This plate holds a gearmotor above a cart's left track and ties it to the shaft that it drives by chain. Positions are in mm from the frame's front and the floor. The motor's 15 mm shaft is at (425, 202), with four M6 bolts at 45° on a 94 mm circle; it must shift to set the chain's slack. A 6 mm spacer between motor and plate takes the motor's pilot, 34 mm wide and 2.5 high, and has a 12 mm hole for a nut at (425, 234). The driven shaft is at (468.8, 86), with four M5 threads at 45° on a 44 mm circle. A stay takes M5 at (400, 86). The chain's cover fixes with M5 at (401, 147), (425, 234) and (431, 72), the last into a thread behind the plate. A rail ends at 380, with an M5 thread 138 high and 9 outboard of the plate's inner face. The chain pulls 546 N, 17 outboard of the outer face. Outdoor use; 100 a year.

Motor and driven shaft sit on one sheet, so the chain's pull closes within it. I laser cut 2 mm 304 and make one fold. The lip's 5.5 mm hole starts only 2.25 mm from the bend, where 2 mm sheet wants some 4 mm, and the fold would draw it out of round. So it is left out of the laser cut and drilled after folding.

The pull acts 18 mm from the sheet's middle and bends it with 9.8 N m. Between the shafts about 115 mm of flat is left beside a fixing hole, and alone it would see some 130 MPa at peak. The fold along the front adds a lip over the full 174 mm height, which stiffens the sheet and screws to the rail's end.

The motor's holes are upright slots with 3 mm of travel, since the chain runs within 21° of upright. Both shafts pass through 22 mm holes, so the motor's shaft stays clear as it shifts. Two cover fixings get 6.4 mm holes for pressed-in nuts, because 2 mm of sheet holds too little thread. The third is a 5.5 mm clearance hole.

CAD program (CadQuery, mm):

```python
"""Motor plate left.

The cart's Y, back from the frame's front, is drawn along X, and its Z, up from the floor, along Y.
Here Z = 0 is the plate's inner face, and the lip rises outboard along Z.
"""

import math
import cadquery as cq

RAIL = 20
SIDE_LENGTH = 380
RAIL_SPREAD = 50  # from the middle of a track to each of its rails
PLATE_TOP = 128  # underside of the lowest rails
LOW_Z = PLATE_TOP + RAIL / 2
SHEET, BEND_R = 2, 2
BEND = SHEET + BEND_R  # what a right-angled bend adds to the flat before it
CLEAR = {3: 3.4, 4: 4.5, 5: 5.5, 6: 6.6, 8: 8.4}
CLINCH_HOLE = {3: 4.2, 5: 6.4, 8: 10.5}
PLATE_IN = 39  # from the middle of the track
PLATE_OUT = PLATE_IN + SHEET
TAIL_R = 37
PLATE_ROUND = 8
STAYS = ((75, 90), (129.5, 90), (349, 86), (400, 86))
MOTOR_Y, MOTOR_Z = 425, 202
MOTOR_CIRCLE = 94
MOTOR_PLATE_TOP, MOTOR_PLATE_LOW, MOTOR_PLATE_REAR = 249, 75, 485
MOTOR_PLATE_SHOULDER, MOTOR_PLATE_KNEE = 223, 415
MOTOR_LIP, MOTOR_LIP_END, MOTOR_LIP_SLOPE = 15, 11, 28
MOTOR_SLOT, SHAFT_HOLE = 3, 22  # the slots set the side chain's slack
SIDE_PITCH = 8
SIDE_LINKS = 46
SIDE_TEETH = 15
DRIVE_Z = 86
DRIVE_Y = MOTOR_Y + math.sqrt(((SIDE_LINKS - SIDE_TEETH) / 2 * SIDE_PITCH) ** 2 - (MOTOR_Z - DRIVE_Z) ** 2)
HOUSING_CIRCLE = 44
CHANNELS = (((401, 147), 185), ((431, 72), 215))
CASE_SCREWS = (*(at for at, _ in CHANNELS), (MOTOR_Y, 234))  # the cover's screws; the second has its thread behind the plate


def polar(r, degrees):
    return cq.Vector(r * math.cos(math.radians(degrees)), r * math.sin(math.radians(degrees)))


def tangent(point, centre, r, side):
    """Where a line from the point touches the circle; side 1 is anticlockwise from the point."""
    reach = cq.Vector(point) - centre
    return centre + polar(r, math.degrees(math.atan2(reach.y, reach.x) + side * math.acos(r / reach.Length)))


def corner(point):
    """Selects the web's upright edge at the point."""
    return cq.selectors.NearestToPointSelector((*point, SHEET / 2))


HOUSING_BOLTS = [polar(HOUSING_CIRCLE / 2, 45 + 90 * k) for k in range(4)]
MOTOR_BOLTS = [polar(MOTOR_CIRCLE / 2, 45 + 90 * k) for k in range(4)]
DRIVE, MOTOR = cq.Vector(DRIVE_Y, DRIVE_Z), cq.Vector(MOTOR_Y, MOTOR_Z)

root, high = SIDE_LENGTH + BEND, MOTOR_PLATE_TOP - MOTOR_PLATE_LOW
knee, shoulder, peak = (MOTOR_PLATE_KNEE, MOTOR_PLATE_LOW), (DRIVE_Y + TAIL_R, MOTOR_PLATE_SHOULDER), (MOTOR_PLATE_REAR, MOTOR_PLATE_TOP)

web = (
    cq.Workplane("XY")
    .polyline([
        (DRIVE_Y + TAIL_R, DRIVE_Z),
        shoulder,
        peak,
        (root, MOTOR_PLATE_TOP),
        (root, MOTOR_PLATE_LOW),
        knee,
        tangent(knee, DRIVE, TAIL_R, 1),
    ])
    .threePointArc((DRIVE_Y, DRIVE_Z - TAIL_R), (DRIVE_Y + TAIL_R, DRIVE_Z))
    .close()
    .extrude(SHEET)
)
web = web.edges(corner(knee) + corner(shoulder)).fillet(PLATE_ROUND)
web = web.edges(corner(peak)).fillet(2)

holes = (
    cq.Workplane("XY")
    .pushPoints([MOTOR + at for at in MOTOR_BOLTS])
    .slot2D(MOTOR_SLOT + CLEAR[6], CLEAR[6], 90)
    .extrude(SHEET)
)
web = (
    web.cut(holes)
    .cut(cq.Workplane("XY").pushPoints([MOTOR, DRIVE]).circle(SHAFT_HOLE / 2).extrude(SHEET))
    .cut(
        cq.Workplane("XY")
        .pushPoints([STAYS[-1], CASE_SCREWS[1], *[DRIVE + at for at in HOUSING_BOLTS]])
        .circle(CLEAR[5] / 2)
        .extrude(SHEET)
    )
    .cut(cq.Workplane("XY").pushPoints(CASE_SCREWS[::2]).circle(CLINCH_HOLE[5] / 2).extrude(SHEET))
)

bend = (
    cq.Workplane("YZ", origin=(root, MOTOR_PLATE_LOW, 0))
    .rect(high, SHEET, centered=False)
    .revolve(90, (0, BEND, 0), (1, BEND, 0))
)

lip = (
    cq.Workplane("YZ", origin=(SIDE_LENGTH, MOTOR_PLATE_LOW, BEND))
    .polyline([
        (0, 0),
        (high, 0),
        (high, MOTOR_LIP_END),
        (high - MOTOR_LIP_SLOPE, MOTOR_LIP),
        (MOTOR_LIP_SLOPE, MOTOR_LIP),
        (0, MOTOR_LIP_END),
    ])
    .close()
    .moveTo(LOW_Z - MOTOR_PLATE_LOW, RAIL_SPREAD - PLATE_OUT - BEND)  # screwed to the end of the outer rail
    .circle(CLEAR[5] / 2)
    .extrude(SHEET)
)

result = web.union(bend).union(lip)
```
